A track wheel turns on two sealed 6001 ball bearings (12 × 28 × 8 mm) in one straight hub bore of 27.98 mm. Something has to hold the bearings' outer rings apart, so that both can be pushed in from the same end of the hub.

The facing sides of the bearings are to be 20 mm apart. The part turns with the hub. Inside it stands a fixed sleeve around the axle, which needs about 24 mm of free diameter and holds the inner rings the same 20 mm apart. Touch the outer rings only, never the seals or inner rings.

Side thrust from the track is up to 150 N. The space is closed in and stays clean. Four wheels a robot make 100 a year.

A plain ring does this: 27.8 mm outside, 24 mm bore and 20 mm long, turned from 6061 bar.

The length is the one size that matters, since it sets the bearings' distance; both faces are turned square to the bore. It has to match the fixed sleeve's length: never shorter, or pressing in the second bearing squeezes the balls, and at most 0.05 mm longer. The outside is 0.18 mm smaller than the hub's bore, so the ring drops in by hand between the two pressed bearings and doesn't score the seat.

The bore leaves a wall of 1.9 mm and gives the fixed sleeve its room. But a sealed 6001's outer ring ends at about 24.7 mm, so with sharp edges at the bore the inner 0.35 mm of each face would lie over the seal's rim. Both ends of the bore therefore have a 0.5 mm chamfer, so that contact starts at 25 mm. The contact area is then about 90 mm², so 150 N of thrust is about 1.7 MPa and aluminium is ample.

Small 0.3 mm chamfers on the outer edges help it enter. It needs no fastening, because the bearings shut it in.

The part in FreeCAD (millimetres):

```python
"""Outer spacer."""

import FreeCAD as App
import Part
from FreeCAD import Vector

TRACK_Y = 175
WHEEL_T = 25
BEARING_W = 8
PILOT = 3
WHEEL_IN, WHEEL_OUT = TRACK_Y - WHEEL_T / 2, TRACK_Y + WHEEL_T / 2
OUTER_SPACER_D = 27.8
OUTER_SPACER_BORE = 24
BEARING_IN, BEARING_OUT = WHEEL_IN - BEARING_W, WHEEL_OUT + PILOT
MID_SPACER = BEARING_OUT - BEARING_IN - 2 * BEARING_W
outside = OUTER_SPACER_D
bore = OUTER_SPACER_BORE
length = MID_SPACER
edge = 0.3
bore_edge = 0.5  # keeps the faces off the bearings' seals

ring = Part.makeCylinder(outside / 2, length)
ring = ring.makeChamfer(edge, [e for e in ring.Edges if isinstance(e.Curve, Part.Circle)])
ring = ring.cut(Part.makeCylinder(bore / 2, length + 2, Vector(0, 0, -1)))
bore_rims = [
    e for e in ring.Edges
    if isinstance(e.Curve, Part.Circle) and abs(e.Curve.Radius - bore / 2) < 0.01
]
ring = ring.makeChamfer(bore_edge, bore_rims)

result = ring
Part.show(result)
```
